We need the piece that joins a gripper's air cylinder to a robot's tool plate, 500 a year. From the common axis, the tool plate has M4 threads on a 50 mm circle at 0°, 90° and 180°, a 4 mm dowel up to 5 mm high at 270°, and a central 12 mm spigot 3 mm high. The M4 cap screws have 7 mm heads and go in from the gripper's side.

The cylinder is 34 mm square with 2 mm corner chamfers. Its M5 threads lie at (12, −12) and (−12, 12) mm, starting 4.5 mm down a 6.5 mm counterbore and ending 14 mm from the face. Nothing may stand proud of the face that meets the tool plate. A 100 N sideways knock can land 88 mm above that face, in a place where juice is wiped off daily.

A flat disc does this, so I laser cut it from 3 mm 6061-T6 and anodise it. The 3 mm matches the spigot's height. The diameter is 57 mm, the 50 mm circle plus one 7 mm screw head, so every head is fully seated.

The cylinder screws go in from the tool plate's side and must lie flush, so their holes are countersunk to 11.2 mm. An M5 x 16 screw then has 16 − 3 − 4.5 = 8.5 mm in the thread. Two screws are enough: a knock square to one side tips the cylinder about its edge, 5 and 29 mm from the screws, and the farther one takes 100 × 85 × 29 / (5² + 29²) = 285 N.

The 12 mm bore and the 4 mm dowel hole are reamed in the same jig that drills the 4.2 mm screw holes, and have a 0.3 mm lead-in on the tool plate's side. The cylinder screw holes are plain 7 mm rounds. They end 12 × √2 + 3.5 = 20.5 mm from the axis, and the cylinder covers them, as its chamfered corner reaches (17 + 15) / √2 = 22.6 mm. A 3.2 mm slot outwards from each, to take M3 screws on a motor's 31 mm square as well, would end 15.5 × √2 + 1.6 = 23.5 mm from the axis, so 0.9 mm of it would lie open and let juice in round the screw, where no cloth reaches. Nothing here needs such slots.

CAD program (build123d, mm):

```python
"""Flange."""

from math import cos, radians, sin
from build123d import *

LEAD_IN = 0.3
M4_CLEAR = 4.2
MOUNT_SQUARE = 24  # two M5 holes on one diagonal
FLANGE_D, FLANGE_T = 57, 3
WRIST_PCD = 50  # three M4 cap screws (ISO 4762), which a straight driver reaches, and a dowel
WRIST_DOWEL_D = 4  # H7 for an ISO 2338 pin up to 5 high; it lies under the air fittings on the cylinder's side, where no tool need go
WRIST_PILOT_D = 12  # H7 for a spigot up to 3 high
SINK_HOLE_D, SINK_D = 7, 11.2  # ISO 10642 M5


def polar(radius, angle):
    return radius * cos(radians(angle)), radius * sin(radians(angle))


MOUNTS = [(side * MOUNT_SQUARE / 2, -side * MOUNT_SQUARE / 2) for side in (1, -1)]
*WRIST_SCREWS, WRIST_DOWEL = [polar(WRIST_PCD / 2, 90 * k) for k in range(4)]
UP = (Align.CENTER, Align.CENTER, Align.MIN)


def round_edges(part, d):
    return part.edges().filter_by(GeomType.CIRCLE).filter_by(lambda e: abs(2 * e.radius - d) < 1e-3)


with BuildPart() as flange:
    Cylinder(FLANGE_D / 2, FLANGE_T, align=UP)
    with Locations(*MOUNTS):
        Hole(SINK_HOLE_D / 2)  # plain, so that the cylinder covers it and keeps juice out
        Cone(SINK_D / 2, SINK_HOLE_D / 2, (SINK_D - SINK_HOLE_D) / 2, align=UP, mode=Mode.SUBTRACT)  # the heads lie flush
    with Locations(*WRIST_SCREWS):
        Hole(M4_CLEAR / 2)
    with Locations(WRIST_DOWEL):
        Hole(WRIST_DOWEL_D / 2)
    Hole(WRIST_PILOT_D / 2)
    chamfer([round_edges(flange, d).sort_by(Axis.Z)[0] for d in (WRIST_DOWEL_D, WRIST_PILOT_D)], LEAD_IN)

result = flange.part
```
